Two posts a year are needed to end the steering travel of a model race car, one for each side. Each stands on a 2 mm chassis plate, through which an M2.5 screw reaches 4 mm up, and carries a rubber ring of 4.8 mm bore, 10 mm outside and 4.5 mm length; the steered axle's plate strikes the ring 1 to 3 mm above the chassis, on a 28 mm lever about the steering pivot, with 34 N when the motor stalls against it and about 240 N when it arrives at full speed.

The post has to hold the ring and pass the blow to the screw. It is a Ø5 x 4.5 mm sleeve, turned from PA6 rod, with an M2.5 thread right through.

At Ø5 the 4.8 mm ring is stretched and grips without glue. The height equals the ring's, so the rubber is backed almost to its ends.

The screw fills 4 of the 4.5 mm and so backs the plastic where the plate strikes. At 240 N its core sees 240 / 3.4 = 71 MPa in shear. The blow, 2 mm up, also tries to tip the post over its edge: 240 x 2 / 2.2 = 218 N of pull, or about 14 MPa in the nylon thread.

Both outer edges are broken by 0.3 mm, so that the ring slides on without being cut.

The part in CadQuery (millimetres):

```python
"""Steering stop."""

import cadquery as cq

LEAD_IN = 0.3
STOP_D = 5
STOP_H = 4.5

result = (
    cq.Workplane("XY")
    .circle(STOP_D / 2)
    .circle(2.5 / 2)  # M2.5 through
    .extrude(STOP_H)
    .faces("<Z or >Z")
    .edges(cq.selectors.RadiusNthSelector(-1))
    .chamfer(LEAD_IN)
)
```
